- Lid of a UHV gate valve. The linkage hangs below it at x = −51 and the actuator stands on top.
- Datum: the centre of its joint face. The mating flange is 180 × 60 mm.
- A 2 mm copper gasket, 146.1 × 33.5 mm, is bitten 0.2 mm deep from each side, 2.4 mm outside a 134 × 21.4 mm opening; the plates then touch.
- Fourteen M8 studs at x = 0, ±24, ±48 with y = ±22, and x = ±81 with y = ±14. They end 10.5 mm above the face. The actuator covers some from above.
- Two 5 mm dowels at x = ±81 enter 5 mm.
- Stem at x = −30: 16 mm across, with a 33 mm disc whose underside comes down to 8.5 mm above the face. Opening lifts it 25 mm and draws its link pin, which reaches 8.5 mm from the stem's axis, through the lid. A tube round it, 38/35 mm, ends 11 mm above the face and is welded on its inside, the vacuum side.
- Actuator: four M5 screws at (−56.5, ±23.5) and (8.5, ±22.5), seats 12 mm above the face, lifting with 3,520 N.
- Bake 200 °C; 300 a year.

The lid must seal, hold the actuator and let the stem through, all in 12 mm of height. It is milled from 304L plate, which takes the welds of tube and linkage.

The joint side has a recess 1.3 mm deep with a ridge 0.5 mm high. Against the same form below, 1.6 mm remains for the 2 mm gasket, which gives the 0.2 mm bite.

The studs screw into the bonnet, so their nuts sit underneath, where the actuator does not cover them. All M8 and M5 threads lie outside the gasket recess and can be tapped right through without opening a leak there.

The stem passes a 20 mm hole with 2 mm to spare all round, and its link pin with 1.5 mm. Above it a 35 mm well, 4.2 mm deep, takes the stem's disc and leaves 0.7 mm beneath it. A 1 mm step of 38.1 mm locates the tube. The M8 threads at (−24, ±22) cut 0.25 mm into this step and leave 1.3 mm of plate beside the well. The tube's inner weld must therefore make the seal, and stay shallower than that here; a weld outside would cross the threads and leak. The studs end 0.5 mm below the tube, and must not stand higher.

The two M5 screws nearer the stem take 3,520 × 38.5/65 = 2,085 N, about 1.0 kN each. The dowel holes are 5.2 mm wide and 7 mm deep, so the pins cannot bottom.

The part in CadQuery (millimetres):

```python
"""Bonnet, drawn upside down: the joint face is z = 0 and the lid's top is z = -12."""

import cadquery as cq

ROOM = 21
LID_W, LID_D, LID_T, LID_R, LID_SEAM = 180, 60, 12, 9, 0.4
BOLTS = [(24 * i, y) for y in (-22, 22) for i in range(-2, 3)] + [(x, y) for x in (-81, 81) for y in (-14, 14)]
DOWELS, DOWEL_D, DOWEL_DEPTH = [(-81, 0), (81, 0)], 5, 7
MOUTH_W, MOUTH_D, MOUTH_R = 134, ROOM + 0.4, 3.5
RIDGE_OUT = 2.4
RIDGE_W = 1.2
RIDGE_H = 0.5
RECESS_OUT = 6.2
RECESS_H = 1.3
STEM_X = -30
STEM_HOLE = 20
TUBE_OD = 38
TUBE_ID = 35
TUBE_SUNK = 1
WELL_DEPTH = 4.2
SUNK_FEET = [(-26.5, y) for y in (-23.5, 23.5)]
OPEN_FEET = [(38.5, y) for y in (-22.5, 22.5)]


def rounded(w, d, r):
    return cq.Sketch().rect(w, d).vertices().fillet(r)


def mouth(out=0):
    return rounded(MOUTH_W + 2 * out, MOUTH_D + 2 * out, MOUTH_R + out)


def ridge():
    """The ridge that bites the copper gasket, standing on z = 0."""
    hollow = (
        cq.Workplane("XY")
        .placeSketch(mouth(RIDGE_OUT - RIDGE_W / 2 + RIDGE_H))
        .extrude(2 * RIDGE_H)
        .faces("<Z")
        .chamfer(RIDGE_H)
    )
    return (
        cq.Workplane("XY")
        .placeSketch(mouth(RIDGE_OUT + RIDGE_W / 2))
        .extrude(RIDGE_H, taper=45)
        .cut(hollow)
    )


def joint_plate():
    """What body flange and bonnet share; the joint face is z = 0."""
    recess = cq.Workplane("XY").placeSketch(mouth(RECESS_OUT)).extrude(-RECESS_H)
    return (
        cq.Workplane("XY")
        .placeSketch(rounded(LID_W, LID_D, LID_R))
        .extrude(-LID_T)
        .faces(">Z")
        .chamfer(LID_SEAM)
        .cut(recess)
        .union(ridge().translate((0, 0, -RECESS_H)))
    )


bonnet = (
    joint_plate()
    .copyWorkplane(cq.Workplane("XY"))
    .pushPoints(BOLTS)
    .hole(8)  # M8
    .copyWorkplane(cq.Workplane("XY"))
    .pushPoints([(STEM_X + x, y) for x, y in SUNK_FEET + OPEN_FEET])
    .hole(5)  # M5
    .copyWorkplane(cq.Workplane("XY"))
    .pushPoints(DOWELS)
    .hole(DOWEL_D + 0.2, DOWEL_DEPTH)
)
for d, depth in ((STEM_HOLE, LID_T), (TUBE_ID, WELL_DEPTH), (TUBE_OD + 0.1, TUBE_SUNK)):
    bonnet = bonnet.cut(cq.Workplane("XY", origin=(STEM_X, 0, -LID_T)).circle(d / 2).extrude(depth))

result = bonnet
```
